A battery pack lies flat on foam pads in a rover's chassis, and two straps hold it down. This is the strap; 240 are needed a year.

Heights are from the chassis floor, widths from the centre line. The pack is 160 mm wide, with a 1 mm chamfer round each end, and its top must be held at 36 mm, where the pads are squeezed by 4 mm. The floor has an M3 clearance hole at 91.5 mm on each side, reached from below by a screw and from above by a nut. The side walls stand at 98.5 mm. Connectors above the strap hang down to 41.5 mm.

The strap holds half of the 1.05 kg pack when the rover is turned over, about 5 N, besides the push of the foam, which has still to be measured. It must not cut into the pack's plastic sleeve. Dry air.

The strap has to reach over the pack and down to the floor on both sides, so a hat-shaped strip does it in one piece: laser-cut from 2 mm 5052-H32 and bent four times, feet first.

Inside it is 162 mm wide, 1 mm clear of the pack at each side, and 36 mm high, which sets the squeeze of the pads. Its top at 38 mm stays 3.5 mm under the connectors. The feet end at 97 mm, 1.5 mm short of the walls, and each has a 3.4 mm hole at 91.5 mm with flat metal all round for the nut.

The strip is 22 mm wide, which spreads the foam's push over the sleeve. Square edges straight from the laser can cut the sleeve, so the long edges are deburred, and on the pack's side they are rounded to 0.5 mm from end to end, while the strip is still flat. That leaves 21 mm of the width to bear on the sleeve. The inside bend radius is 2 mm, equal to the thickness, which this alloy takes without cracking. Five newtons of pack weight are nothing to this section; the foam's push should be measured on the first pack.

The model, in OpenSCAD:

```openscad
// Battery strap.

$fn = 96;

BODY_Z = 76;
NOSE_R = 30;
WALL = 1.4;
BELLY = BODY_Z - NOSE_R;
FLOOR = BELLY + WALL;
CLEAR = 3.4;  // M3
BATTERY = [160, 134, 28];
PAD = [150, 36, 12];
PAD_SQUEEZE = 4;  // leaves the pack 2.7 above the ribs on the floor that take the chassis screws
BATTERY_Z = FLOOR + PAD[2] - PAD_SQUEEZE;
STRAP_W = 22;
STRAP_T = 2;
STRAP_R = 2;
STRAP_EDGE_R = 0.5;  // long edges on the pack's side, which must not cut its sleeve
STRAP_IN = 81;
STRAP_END = 97;
STRAP_HOLE_X = 91.5;
STRAP_H = BATTERY_Z + BATTERY[2] - FLOOR;
eps = 0.01;

// Centres of the bends, at the top and at the foot
top_x = STRAP_IN - STRAP_R;
top_z = STRAP_H - STRAP_R;
foot_x = STRAP_IN + STRAP_R + STRAP_T;
foot_z = STRAP_R + STRAP_T;

function arc(x, y, r, from, to, steps = 12) =
    [for (i = [0 : steps])
        let (a = from + (to - from) * i / steps)
        [x + r * cos(a), y + r * sin(a)]];

// Across the strap: the pack's side, with its rounded edges, lies on x = 0
module section() {
    y = STRAP_W / 2 - STRAP_EDGE_R;
    polygon(concat(
        arc(STRAP_EDGE_R, y, STRAP_EDGE_R, 90, 180),
        arc(STRAP_EDGE_R, -y, STRAP_EDGE_R, 180, 270),
        [[STRAP_T, -STRAP_W / 2], [STRAP_T, STRAP_W / 2]]
    ));
}

// A flat length along x, centred, with the pack's side down on z = 0
module flat(length) {
    rotate([0, 90, 0])
        linear_extrude(height = length, center = true)
            mirror([1, 0]) section();
}

module leg() {
    // Bend under the top
    translate([top_x, 0, top_z])
        rotate([90, 0, 0])
            rotate_extrude(angle = 90)
                translate([STRAP_R, 0]) section();

    translate([STRAP_IN, 0, foot_z - eps])
        linear_extrude(height = top_z - foot_z + 2 * eps)
            section();

    // Bend into the foot
    translate([foot_x, 0, foot_z])
        rotate([90, 180, 0])
            rotate_extrude(angle = 90)
                translate([STRAP_R + STRAP_T, 0]) mirror([1, 0]) section();

    translate([(foot_x - eps + STRAP_END) / 2, 0, 0])
        flat(STRAP_END - foot_x + eps);
}

difference() {
    union() {
        translate([0, 0, STRAP_H]) flat(2 * (top_x + eps));
        leg();
        mirror([1, 0, 0]) leg();
    }
    for (x = [-STRAP_HOLE_X, STRAP_HOLE_X])
        translate([x, 0, -eps])
            cylinder(r = CLEAR / 2, h = STRAP_T + 2 * eps);
}
```
